- Protects the end of a toy quadcopter's leg and the floor it lands on. The aircraft weighs 45 g and may come down on one leg.
- Datum: the leg's axis at floor level, x outwards from the hub.
- Leg: its end is a round spigot of 8 mm. A shoulder crosses the axis at z 9.4 and falls outwards at 26°; the spigot ends 4 mm below it, on the same slant. Above the shoulder the leg is 10 mm across.
- Two 0.8 mm motor leads leave the leg through a slit on its inner side, after dipping to about z 9.3 inside it.
- A child pulls it off and refits it by hand, without glue.
- 400,000 a year.

The foot has to grip, cushion and come off again, which points to a soft elastomer: TPE, injection moulded. Its socket is 7.6 mm across, so it stretches 5 % over the 8 mm spigot and holds by that alone.

The top edge follows the leg's slanted shoulder. The outside is 10.8 mm, shifted 0.6 mm outwards, which leaves about 1 mm of wall on the inner side and 2.2 mm on the outer, where knocks arrive. Under the spigot lies a floor on the same slant, 1.2 mm measured upright and 1.1 mm thick square to the slant.

Only a toe reaches the ground. On the ground it starts 3.6 mm outside the axis, so the aircraft stands as wide as the legs allow, and it is narrowed towards the floor.

A notch 2.7 mm wide at its base opens the inner wall from z 9.1 upwards. Without it the wall would stand in the leads' way as they come out of the slit.

The part in FreeCAD (millimetres):

```python
"""Foot."""

import FreeCAD as App
import Part
from FreeCAD import Vector
from math import radians, tan

DRAFT = 1.0
SHUT_DRAFT = 3.2  # where steel shuts on steel
MOTOR_L = 20
MOTOR_TOP = 31.9
MOTOR_SEAT = MOTOR_TOP - MOTOR_L
DECK = 19.2
LEG_TOP = 22.6
LEG_SLIT = 2
LEG_END_D = 8
FOOT_SEAM_Z, FOOT_SLANT = 9.4, 26  # the seam, on the leg's axis
FOOT_D, FOOT_SHIFT, FOOT_H = 10.8, 0.6, 5.6
TOE_FROM, TOE_W = 3, 7
FOOT_GRIP = 0.4  # the soft cap is stretched 5 % over the leg's end


def slope(angle):
    return tan(radians(angle))


def prism(points, direction):
    """The closed polygon through the points, extruded along the direction."""
    return Part.Face(Part.makePolygon(points + points[:1])).extrude(direction)


def above_seam(drop=0):
    """A block that stands on the slanted plane of the foot's seam."""
    size = 4 * FOOT_D
    block = Part.makeBox(size, size, size, Vector(-size / 2, -size / 2, 0))
    block.rotate(Vector(0, 0, 0), Vector(0, 1, 0), FOOT_SLANT)
    block.translate(Vector(0, 0, FOOT_SEAM_Z - drop))
    return block


def make_foot():
    """A soft cap, cut at a slant, with a toe on its outer side; its origin is on the floor under the leg's axis."""
    lean = slope(DRAFT)
    sole = [(x, FOOT_SEAM_Z - FOOT_H - x * slope(FOOT_SLANT)) for x in (-FOOT_D, TOE_FROM - 0.6)]
    profile = sole + [(TOE_FROM + 0.6, 0), (FOOT_D, 0), (FOOT_D, LEG_TOP), (-FOOT_D, LEG_TOP)]
    below = prism([Vector(x, -FOOT_D, z) for x, z in profile], Vector(0, 2 * FOOT_D, 0))
    bend = [e for e in below.Edges if abs(e.CenterOfMass.x - (TOE_FROM - 0.6)) < 0.01 and e.Length > FOOT_D]
    below = below.makeFillet(1.5, bend)

    front = [
        (-TOE_W / 2 + 1, 0),
        (TOE_W / 2 - 1, 0),
        (FOOT_D, FOOT_D - TOE_W / 2),
        (FOOT_D, LEG_TOP),
        (-FOOT_D, LEG_TOP),
        (-FOOT_D, FOOT_D - TOE_W / 2),
    ]
    below = below.common(prism([Vector(-FOOT_D, y, z) for y, z in front], Vector(2 * FOOT_D, 0, 0)))

    foot = Part.makeCone(
        FOOT_D / 2 - FOOT_SEAM_Z * lean, FOOT_D / 2 + (DECK - FOOT_SEAM_Z) * lean, DECK, Vector(FOOT_SHIFT, 0, 0)
    )
    foot = foot.common(below).cut(above_seam())
    return foot.cut(foot_hollow()).removeSplitter()


def foot_hollow():
    """The socket for the leg's end, and the notch for the motor leads."""
    r = (LEG_END_D - FOOT_GRIP) / 2
    socket = Part.makeCone(r - 0.1, r + 0.1, DECK - 2).common(above_seam(FOOT_H - 1.2))

    z = MOTOR_SEAT - 2.8
    high = (LEG_SLIT + 0.7) / 2
    low = high - FOOT_H * slope(SHUT_DRAFT)
    notch = prism(
        [Vector(0, -low, z), Vector(0, low, z), Vector(0, high, z + FOOT_H), Vector(0, -high, z + FOOT_H)],
        Vector(-2 * FOOT_D, 0, 0),
    )
    return socket.fuse(notch).removeSplitter()


result = make_foot()
Part.show(result)
```
